Two studs on the reservoir shell of a bottle jack form the pivots of its carrying bail. Measure outwards from the shell.

- Shell: mild steel, 95.2 mm outside diameter, 1.9 mm wall. It holds oil, so it must not be pierced.
- Bail: strip 1.52 mm thick with a 5.3 mm hole. It must swing freely and never slip off.
- The bail is already in place when the stud is attached.
- The pump handle sweeps past 7 mm out from the shell.
- Load: 100 N across the stud, if the whole jack hangs on one side.
- Painted together with the shell; 100,000 a year.

Since the wall may not be pierced, the stud is projection welded to the outside, through the hole in the bail. That calls for a low-carbon steel, and C10C also cold heads in one blow.

The shank is 5 mm across, 0.3 mm under the hole. It is 2.2 mm long, which gives the 1.52 mm strip about 0.7 mm of play for paint and free swinging. Its chamfered end leaves room for weld flash, which would otherwise jam the bail. At 100 N the shear is only 5 MPa.

The 9 mm head overlaps the hole by nearly 2 mm all round. It is domed and 2 mm high, so the stud stands 4.2 mm off the shell, inside the handle's 7 mm.

The part in CadQuery (millimetres):

```python
"""Bail stud."""

import math

import cadquery as cq

STUD_D, STUD_L, STUD_HEAD_D, STUD_DOME, HEAD_T = 5, 2.2, 9, 7.5, 2

# The dome runs from the top of the head down to its rim
dome_z = HEAD_T - STUD_DOME
dome_angle = math.asin(STUD_HEAD_D / 2 / STUD_DOME)
dome_mid = (
    STUD_DOME * math.sin(dome_angle / 2),
    dome_z + STUD_DOME * math.cos(dome_angle / 2),
)
dome_rim = (STUD_HEAD_D / 2, dome_z + STUD_DOME * math.cos(dome_angle))

# A domed head on z = 0 with its chamfered shank below
stud = (
    cq.Workplane("XZ")
    .moveTo(0, HEAD_T)
    .threePointArc(dome_mid, dome_rim)
    .lineTo(STUD_HEAD_D / 2, 0)
    .lineTo(STUD_D / 2, 0)
    .lineTo(STUD_D / 2, 0.5 - STUD_L)
    .lineTo((STUD_D - 1) / 2, -STUD_L)
    .lineTo(0, -STUD_L)
    .close()
    .revolve(360, (0, 0, 0), (0, 1, 0))
)

result = stud
```
